This tray is the floor of a child-weighing platform and ties it to a robot's column. Measure x from the centre line, y forward from the column's vertical mounting face, z up from the floor (mm).
- Column face, 216 wide: four M6 bolts at x ±66 and ±94, z 42.
- Two 30 mm rollers, 22.6 wide over their cheeks: axles at x ±143, y 376, z 15.
- Four load-cell seats at x ±104, y 248 and 380, each with two screws 9 either side in x.
- Four 5 mm shoulder screws move freely at x ±70, y 244 and 384.
- Amplifier board: M3 at x ±30, y 294 and 334.
- Plastic cover: underside at z 55, screws at x ±150, y 122 and 304. Its inside is 350 wide and ends at y 411.
- Welded to the tray: the rollers' cheeks, 32 long where they pass the floor; two cross channels, 316 x 56 and up to z 55, at y 63 and 182, which carry the cover under a step of 750 N; two upright stays, 3 thick, at x ±80 from the rear channel to the rear flange.
- An adult of 1,000 N stands anywhere from y 224 to 404.
- The floor is mopped. 300 a year.

The tray is a beam from the rollers to the column's bolts, and it has to stay low. I laser-cut it from 2.28 mm S235 and fold up all four sides. The side flanges stand 33 mm high, so they stiffen the floor and also carry the cover at z 55. They end 13 mm short of the column and stand 60 mm outside its face on each side, so the rear channel and its stays pass their load on to the bolts.

The worst load is at y 224. The adult then stands 24 mm behind the rear seats, and the front shoulder screws keep the standing plate from tipping. The column's bolts carry 1,000 × 152 / 376 = 404 N, and the tray bends most at the rear seats, y 248: 404 × 248 = 100 N m. On a section modulus of about 1,480 mm³ that gives 68 MPa, well under 235.

Two windows let the rollers stand up through the floor, so the underside can lie at 22 mm although the wheels are 30 mm tall. The rear flange is as wide as the column's face and takes clinch nuts, so the bolts go in from the column's side. The shoulder screws get 6.6 mm holes, 0.8 mm clear all round, so that they don't disturb the weighing while the weight lies between the seats, y 248 to 380. Beyond these they pull on the plate and the scale reads too much, for the adult at y 224 by up to 1,000 × 24 / 136 = 176 N, so a child must stand in the middle to be weighed. Zinc plating follows the welding, against mop water.

CAD program (CadQuery, mm):

```python
"""Platform pan. z = 0 is its underside, 22 above the floor; forward is -Y, and the column's mounting face is at Y = -214."""

import math
import cadquery as cq

WALL = 3  # formed ABS shells
STEP_TOP = 58
ROLLER_HUB = 18  # sleeve length, the room between the cheeks
CLEAR = {3: 3.4, 4: 4.5, 5: 5.5, 6: 6.6, 8: 9, 10: 10.5}  # clearance holes
CLINCH = {3: 4.2, 4: 5.4, 6: 8.7}  # holes for self-clinching nuts
STANDOFF = {3: CLINCH[3], 4: 7.1}  # holes for self-clinching standoffs
PLATE_FRONT = -214
TONGUE_W, HITCH_X, HITCH_Z = 216, 80, 42  # the platform is bolted to the column's front, so that both stand and tip as one
HITCH_PITCH = 28
PAN_T, PAN_Z, PAN_W, PAN_FRONT, PAN_BEND = 2.28, 22, 336, -624, 2.5
PAN_BACK = PLATE_FRONT
TREAD_Y = -528
CELLS = (104, 66)
SEAT_SCREW = 9
HOLDS = (70, 70)
ROLLERS = (143, -590)
CHEEK_L = 32
STEP_POSTS = (150, 91, -427)
SCALE_HOLES = (30, 20)
UP = (0, 0, 1)
FORE = (0, -1, 0)
AFT = (0, 1, 0)


def flange(root, out, up, width, leg, t, r):
    """A square bend and its leg. root: the middle of the sheet's edge on the outside of the bend; out: the way the sheet runs; up: the way it turns."""
    axis = cq.Vector(out).cross(cq.Vector(up))
    outer, s = r + t, math.sqrt(0.5)
    return (
        cq.Workplane(cq.Plane(root, out, axis))
        .moveTo(0, 0)
        .threePointArc((outer * s, outer - outer * s), (outer, outer))
        .lineTo(outer, outer + leg)
        .lineTo(r, outer + leg)
        .lineTo(r, outer)
        .threePointArc((r * s, outer - r * s), (0, t))
        .close()
        .extrude(width / 2, both=True)
    )


def pair(x, *rest):
    return [(-x, *rest), (x, *rest)]


def four(x, y, cy=0):
    return [(i * x, cy + j * y) for j in (-1, 1) for i in (-1, 1)]


def hitch_bolts():
    return [(x + side * HITCH_PITCH / 2, 0) for x, in pair(HITCH_X) for side in (-1, 1)]


def seat_screws():
    return [(x + s * SEAT_SCREW, y) for x, y in four(*CELLS, TREAD_Y) for s in (-1, 1)]


turn = PAN_T + PAN_BEND
front, back, half = PAN_FRONT + turn, PAN_BACK - turn, PAN_W / 2 - turn
right = [
    (half - 4, front),
    (half - 4, front + 4),
    (half, front + 4),
    (half, back - 8),
    (TONGUE_W / 2, back - 8),
    (TONGUE_W / 2, back),
]
pan = (
    cq.Workplane("XY")
    .polyline(right + [(-x, y) for x, y in reversed(right)])
    .close()
    .pushPoints(pair(*ROLLERS))
    .rect(ROLLER_HUB + 2 * PAN_T + 0.4, CHEEK_L + 0.4)
    .pushPoints(four(*STEP_POSTS))
    .circle(CLEAR[4] / 2)
    .pushPoints(seat_screws())
    .circle(CLEAR[3] / 2)
    .pushPoints(four(*SCALE_HOLES, TREAD_Y))
    .circle(STANDOFF[3] / 2)
    .pushPoints(four(*HOLDS, TREAD_Y))
    .circle(CLEAR[6] / 2)
    .extrude(PAN_T)
)

high = STEP_TOP - WALL - PAN_Z - turn
pan = pan.union(flange((0, front, 0), FORE, UP, 2 * half - 8, high - 5, PAN_T, PAN_BEND))
pan = pan.union(flange((0, back, 0), AFT, UP, TONGUE_W, high - 1, PAN_T, PAN_BEND))
for side in (-1, 1):  # the cover lies on these two
    pan = pan.union(flange((side * half, (front + back) / 2 - 2, 0), (side, 0, 0), UP, back - front - 12, high, PAN_T, PAN_BEND))

hitch_holes = (
    cq.Workplane("XZ", origin=(0, PAN_BACK, HITCH_Z - PAN_Z))
    .pushPoints(hitch_bolts())
    .circle(CLINCH[6] / 2)
    .extrude(PAN_T)
)

result = pan.cut(hitch_holes)
```
